Where a drone's leg meets its skid we need a joint, four to a craft and 400 a year.

Both are aluminium tubes with an outside diameter of 20 mm and 1.5 mm walls, and their axes cross at right angles. Measured from the skid's axis, the leg's end stands 12.7 mm up. The skid runs through without a break. On one side a foam sleeve, 38 mm in diameter, starts 22 mm from the leg's axis.

In a hard landing each leg brings 370 N down, with the leg leaning 20 degrees from upright across the skid. Neither tube may be drilled here, and a bent skid has to come out in the depot with hand tools. The joint stands in wet grass, and in frost at times.

The joint must pass 370 N from leg to skid and hold two undrilled tubes, so it is a clamp. PA12 powder printing suits its crossed bores at 400 a year, and nylon doesn't mind wet grass.

A 27 mm barrel, 36 mm long, surrounds the skid, and an upright of 26.5 mm rises 42 mm for the leg. The leg enters 29 mm and stands on a web between the bores, so a landing presses on solid nylon and doesn't rely on friction: 370 N x cos 20° over the tube's 87 mm² end is about 4 MPa.

One 1.5 mm slit runs through the upright and the top half of the barrel. Two M3 screws, in ears either side of the leg, draw it shut on both tubes. The ears sit 34 mm up, above the foam sleeve. Undoing those two screws frees the skid at this leg. The web is only 2.7 mm thick, so I'd drop-test it cold.

The model, in build123d:

```python
"""Skid tee. The tubes' axes cross at the origin; x runs along the skid and z up the leg, which leans 20 degrees on the craft."""

import math
from build123d import *

ARM_Z = 522  # the drone's arm axes above the ground
CLEAR = {3: 3.4, 4: 4.5, 5: 5.5}  # clearance holes, ISO 273
LEAD_IN = 0.5
PLATE_GAP = 44
LOWER_PLATE = 3
HUB_FLOOR = ARM_Z - PLATE_GAP / 2
HUB_BOTTOM = HUB_FLOOR - LOWER_PLATE
EAR_THICK, EAR_RADIUS, CLAMP_SLIT = 11, 4.5, 1.5
GEAR_TUBE = 20
SLEEVE = 38
SKID_Z = SLEEVE / 2
SPLAY = 20
LEG_LENGTH = 486
LEG_REACH = (HUB_BOTTOM - SKID_Z) / math.cos(math.radians(SPLAY))  # from the skid's axis to the hub
LEG_SOCKET_HEAD = 10
TEE, TEE_LENGTH, TEE_HEIGHT, TEE_EAR = 27, 36, 42, (16.5, 34)
UP = (Align.CENTER, Align.CENTER, Align.MIN)
LEG_FOOT = LEG_REACH - LEG_SOCKET_HEAD - LEG_LENGTH

with BuildPart() as tee:
    Cylinder(TEE / 2, TEE_LENGTH, rotation=(0, 90, 0))
    Cylinder(TEE / 2 - 0.25, TEE_HEIGHT, align=UP)
    with BuildSketch(Plane.XZ):
        with Locations((0, TEE_EAR[1])):
            SlotCenterToCenter(2 * TEE_EAR[0], 2 * EAR_RADIUS)
    extrude(amount=EAR_THICK / 2, both=True)
    Cylinder(GEAR_TUBE / 2, TEE_LENGTH, rotation=(0, 90, 0), mode=Mode.SUBTRACT)
    with Locations((0, 0, TEE_HEIGHT)):
        CounterSinkHole(GEAR_TUBE / 2, GEAR_TUBE / 2 + LEAD_IN, TEE_HEIGHT - LEG_FOOT, 90)
    Box(2 * TEE_LENGTH, CLAMP_SLIT, TEE_HEIGHT, align=UP, mode=Mode.SUBTRACT)
    with Locations(*[Pos(side * TEE_EAR[0], 0, TEE_EAR[1]) * Rot(90, 0, 0) for side in (-1, 1)]):
        Hole(CLEAR[3] / 2)

result = tee.part
```
